This centre section of a micro servo holds motor, position sensor and gear pins, and passes a 30.2 x 12.2 mm panel opening; 20,000 are needed a year, for dry airframes with vibration. Heights run from the servo's underside and x from mid-length: a lid meets it at 1.1 and a gear cover at 16.3, with 1.4 mm screws passing at x ±13.15, y ±4.15; the 10 x 13 mm motor stands at x -8.9, face at 15.5, with a 3.5 mm nose and a 1.2 mm locating hole at y -3.4; pins of 1 and 1.5 mm stand at (-6.64, 2.46) and (-1.5, 0), under gears that start at 16.55 and 17.6. At x 4.7 sit a 3.6 mm bush and, below 14.3, a snap-in sensor 7.7 mm wide; centres hold within 0.02 mm, the motor reacts 4 mN m, and three 0.9 mm wires leave at the +x end, one above another, pinched by a tongue of the lid that is 1.3 mm wide and reaches up to 3.2.

Centres within 0.02 mm call for one piece that locates everything, and 20,000 a year pays for a mould. I choose PA6-GF30 for stiffness in 0.8 mm walls, with half a degree of draft.

A 0.8 mm partition at 15.5 to 16.3 carries the motor's nose hole, both pin sockets and the bush's boss. The pins' bosses stop 0.1 mm under the gears, so their sockets are 0.95 and 1.55 mm deep. Low ribs run from the thicker pin's boss to the bush's boss and the spigot.

The motor is bonded into a cradle 7 mm deep with a glue gap of 0.03 mm at the partition, which the draft widens to 0.09 mm at the cradle's mouth. A 1.15 mm peg enters its locating hole, sets its angle and takes its torque. Four ribs press 0.04 mm each into the sensor's sides, so it can't rock, and two slots take its hooks.

The screws run through filled corners. A spigot 0.6 mm high enters the gear cover, with a gap where the first gear turns. A notch at the lower rim lets the wires out.

The model, in build123d:

```python
"""Middle case."""

from math import acos, cos, radians, sin, tan
from build123d import *

LENGTH = 29.7
WIDTH = 11.7
CORNER_R, EDGE_R = 1, 0.2
DRAFT = 0.5
LOWER_SEAM = 1.1
UPPER_SEAM = 16.3
OUTPUT_X, PIN_SPACING = 4.7, 6.2
WALL, RIB = 0.8, 0.8
SPIGOT_WIDE, SPIGOT_HIGH, SPIGOT_PLAY = 0.7, 0.6, 0.05
LEAD_IN = 0.3
SCREW_X, SCREW_Y, SCREW_BOSS_R = 13.15, 4.15, 1.5
SCREW_POST_R, CLOSED_POST_R = 0.6, 1.8  # open beside the motor, closed all round beside the lead
SCREW_HOLE_D = 1.5
CRADLE_DEEP, GLUE_GAP = 7, 0.03
WHEEL_Z = [16.55, 17.6, 18.85, 20.4, 22.65]
MOTOR_CENTRES, SHORT_PIN_CENTRES = 3.34, 5.7  # within 0.02: the upper half of the mould forms the motor's nose hole and both sockets
END_PLAY, CLEAR, BREAK = 0.1, 0.05, 0.1  # each column of gears has the end play below it, and as much again above
RUNNING_PLAY = 0.01
MAIN_PIN_D = 1.5
MAIN_PIN_Z = 15.95
MAIN_BOSS_D = 3.2
SHORT_PIN_D = 1
SHORT_BOSS_D = 2.4
SPIGOT_GAP = 4
MOTOR_X = -8.9
MOTOR_D = 10
MOTOR_NOSE_D = 3.5
PEG_Y, PEG_HOLE_D, PEG_HIGH = -3.4, 1.2, 0.6  # one locating hole in its face sets the angle and polarity of the tags
POT_WIDTH = 7.7
POT_Z = 14.3
BUSH_D = 3.6
BUSH_BOSS_TOP = 17
HOOK_WIDE = 1.8
HOOK_THICK = 0.45
HOOK_BARB = 0.35
POT_RIB_PITCH, POT_RIB_DEEP, POT_GRIP = 6.4, 2.8, 0.04  # the ribs that hold its body, and how far each presses into it
WIRE_D = 0.9
LEAD_Z = 3.6
TONGUE_WIDE, WIRE_PINCHED = 1.3, 0.77  # the lid's tongue enters the notch and squeezes each wire to this height
SLOPE = tan(radians(DRAFT))
FLARE = SLOPE * (UPPER_SEAM - LOWER_SEAM) / 2
PARTITION_Z = UPPER_SEAM - WALL
SCREW_PLACES = [(i * SCREW_X, j * SCREW_Y) for i in (-1, 1) for j in (-1, 1)]
MAIN_PIN_X = OUTPUT_X - PIN_SPACING
MOTOR_SPAN = MAIN_PIN_X - MOTOR_X
SHORT_PIN_ANGLE = acos((MOTOR_CENTRES ** 2 + MOTOR_SPAN**2 - SHORT_PIN_CENTRES ** 2) / (2 * MOTOR_CENTRES * MOTOR_SPAN))
SHORT_PIN = (MOTOR_X + MOTOR_CENTRES * cos(SHORT_PIN_ANGLE), MOTOR_CENTRES * sin(SHORT_PIN_ANGLE))
AXES = [(MOTOR_X, 0), SHORT_PIN, (MAIN_PIN_X, 0), (OUTPUT_X, 0), (MAIN_PIN_X, 0), (OUTPUT_X, 0)]
UP = (Align.CENTER, Align.CENTER, Align.MIN)
DOWN = (Align.CENTER, Align.CENTER, Align.MAX)


def level(z):
    return Plane.XY.offset(z)


def case_outline(inset):
    with BuildSketch(mode=Mode.PRIVATE) as outline:
        RectangleRounded(LENGTH - 2 * inset, WIDTH - 2 * inset, max(CORNER_R - inset, 0.4))
    return outline.sketch


def screw_bosses(radius, ends=(-1, 1)):
    """The corners that the screws go into, at the motor's end (-1) and the lead's (1)."""
    with BuildSketch(mode=Mode.PRIVATE) as outline:
        with Locations([(end * (SCREW_X + WALL), side * (SCREW_Y + WALL)) for end in ends for side in (-1, 1)]):
            RectangleRounded(2 * (radius + WALL), 2 * (radius + WALL), radius)
    return outline.sketch


def chamber_outline(inset):
    with BuildSketch(mode=Mode.PRIVATE) as outline:
        add(case_outline(inset))
        add(screw_bosses(SCREW_BOSS_R + inset - WALL), mode=Mode.SUBTRACT)
    return outline.sketch


def drafted(outline, start, end):
    """A prism between two heights that narrows by the mould's draft away from the first."""
    with BuildPart(mode=Mode.PRIVATE) as prism:
        with BuildSketch(Plane(origin=(0, 0, start), x_dir=(1, 0, 0), z_dir=(0, 0, end - start))):
            add(outline)
        extrude(amount=abs(end - start), taper=DRAFT)
    return prism.part


def socket(diameter, deep, mouth=LEAD_IN):
    """A hole that runs up from z = 0, with a lead-in at its mouth."""
    with BuildPart(mode=Mode.PRIVATE) as hole:
        Cylinder(diameter / 2, deep, align=UP)
        Cone(diameter / 2 + mouth * tan(radians(30)), diameter / 2, mouth, align=UP)
    return hole.part


with BuildPart() as spigot:
    with BuildSketch(level(UPPER_SEAM)):
        add(chamber_outline(WALL + SPIGOT_PLAY))
    extrude(amount=SPIGOT_HIGH)
    chamfer(spigot.edges().group_by(Axis.Z)[-1], EDGE_R)
    with BuildSketch(level(UPPER_SEAM)):
        add(chamber_outline(WALL + SPIGOT_PLAY + SPIGOT_WIDE))
        with Locations(SHORT_PIN):
            Rectangle(SPIGOT_GAP, WIDTH / 2)
    extrude(amount=SPIGOT_HIGH, mode=Mode.SUBTRACT)
with BuildPart() as room:
    add(drafted(case_outline(WALL - FLARE), LOWER_SEAM, PARTITION_Z))
    add(drafted(screw_bosses(SCREW_POST_R, [-1]), PARTITION_Z, LOWER_SEAM), mode=Mode.SUBTRACT)
    add(drafted(screw_bosses(CLOSED_POST_R, [1]), PARTITION_Z, LOWER_SEAM), mode=Mode.SUBTRACT)
    with Locations([(*place, PARTITION_Z) for place in SCREW_PLACES]):
        Cone(SCREW_HOLE_D / 2 + SLOPE * (PARTITION_Z - LOWER_SEAM), SCREW_HOLE_D / 2, PARTITION_Z - LOWER_SEAM, align=DOWN)
pocket_r = MOTOR_D / 2 + GLUE_GAP
with BuildPart() as cradle:
    with Locations((MOTOR_X, 0, PARTITION_Z)):
        Cone(pocket_r + WALL + SLOPE * CRADLE_DEEP, pocket_r + WALL + 2 * SLOPE * CRADLE_DEEP, CRADLE_DEEP, align=DOWN)
        Box(MOTOR_D, WIDTH - WALL, CRADLE_DEEP, align=(Align.MIN, Align.CENTER, Align.MAX), mode=Mode.INTERSECT)
with BuildPart() as peg:
    Cylinder((PEG_HOLE_D - CLEAR) / 2, PEG_HIGH, align=DOWN)
    chamfer(peg.edges().group_by(Axis.Z)[0], EDGE_R)
with BuildPart() as pot_rib:
    with BuildSketch(mode=Mode.PRIVATE) as section:
        with Locations((0, POT_WIDTH / 2 - POT_GRIP - SLOPE * (PARTITION_Z - POT_Z))):
            Rectangle(RIB, (WIDTH - POT_WIDTH - WALL) / 2, align=(Align.CENTER, Align.MIN))
    add(drafted(section.sketch, PARTITION_Z, PARTITION_Z - POT_RIB_DEEP))
    chamfer(pot_rib.edges().group_by(Axis.Z)[0].sort_by(Axis.Y)[-1], LEAD_IN)
with BuildPart() as case:
    add(drafted(case_outline(-FLARE), LOWER_SEAM, UPPER_SEAM))
    chamfer(case.edges().group_by(Axis.Z)[-1], BREAK)
    # Room for motor, potentiometer and board; each screw runs in a channel through a filled corner
    add(room.part, mode=Mode.SUBTRACT)
    with Locations((MAIN_PIN_X, 0, MAIN_PIN_Z - WALL)):
        Cylinder(MAIN_BOSS_D / 2 + EDGE_R, WALL, align=UP)
    add(cradle.part)
    with Locations((MOTOR_X, 0, PARTITION_Z)):
        Cone(pocket_r + SLOPE * (PARTITION_Z - LOWER_SEAM), pocket_r, PARTITION_Z - LOWER_SEAM, align=DOWN, mode=Mode.SUBTRACT)
    with Locations((MOTOR_X, PEG_Y, PARTITION_Z)):
        add(peg.part)
    # Four ribs grip the potentiometer's sides, so that the wiper's drag can't rock it
    with Locations((OUTPUT_X, 0)):
        with GridLocations(POT_RIB_PITCH, 0, 2, 1):
            add([pot_rib.part, pot_rib.part.mirror(Plane.XZ)])
    # Spigot, ribs and bosses on the partition
    add(spigot.part)
    with BuildSketch(level(UPPER_SEAM)):
        with Locations((MAIN_PIN_X, 0)):
            Rectangle(RIB, WIDTH - 2 * WALL - SPIGOT_WIDE)
            Rectangle(PIN_SPACING, RIB, align=(Align.MIN, Align.CENTER))
    extrude(amount=SPIGOT_HIGH)
    for place, boss_d, top, pin_d, pin_z in (
        (AXES[1], SHORT_BOSS_D, WHEEL_Z[0] - END_PLAY, SHORT_PIN_D, PARTITION_Z),  # the short pin stands on the motor's face
        (AXES[2], MAIN_BOSS_D, WHEEL_Z[1] - END_PLAY, MAIN_PIN_D, MAIN_PIN_Z),
    ):
        with Locations(Location((*place, top), (180, 0, 0))):
            Cylinder(boss_d / 2, top - UPPER_SEAM, align=UP)
            add(socket(pin_d - RUNNING_PLAY, top - pin_z, EDGE_R), mode=Mode.SUBTRACT)
    with Locations((OUTPUT_X, 0, POT_Z)):
        Cylinder(BUSH_D / 2 + WALL + EDGE_R, BUSH_BOSS_TOP - POT_Z, align=UP)
        add(socket(BUSH_D, BUSH_BOSS_TOP - POT_Z, EDGE_R), mode=Mode.SUBTRACT)
    with Locations(Location((OUTPUT_X, 0, BUSH_BOSS_TOP), (180, 0, 0))):
        add(socket(BUSH_D, WALL, EDGE_R), mode=Mode.SUBTRACT)
    # Holes for the motor's nose (a push fit), the screws and the potentiometer's hooks
    with Locations((MOTOR_X, 0, PARTITION_Z)):
        add(socket(MOTOR_NOSE_D, WALL), mode=Mode.SUBTRACT)
    with Locations([(*place, PARTITION_Z) for place in SCREW_PLACES]):
        Cylinder(SCREW_HOLE_D / 2, WALL, align=UP, mode=Mode.SUBTRACT)
    with BuildSketch(level(PARTITION_Z)):
        with Locations((OUTPUT_X, 0)):
            with GridLocations(0, POT_WIDTH - HOOK_THICK + HOOK_BARB, 1, 2):
                Rectangle(HOOK_WIDE + 2 * CLEAR, HOOK_THICK + HOOK_BARB + 2 * CLEAR)
    extrude(amount=WALL, mode=Mode.SUBTRACT)
    # Notch for the lead
    with BuildSketch(Plane.YZ.offset(LENGTH / 2 - WALL / 2)):
        with Locations((0, LOWER_SEAM)):
            Rectangle(TONGUE_WIDE + 2 * SPIGOT_PLAY, LEAD_Z - WIRE_PINCHED / 2 - LOWER_SEAM, align=(Align.CENTER, Align.MIN))
            Rectangle(WIRE_D, LEAD_Z + 2.5 * WIRE_PINCHED - LOWER_SEAM, align=(Align.CENTER, Align.MIN))
    extrude(amount=WALL, both=True, mode=Mode.SUBTRACT)

result = case.part
```
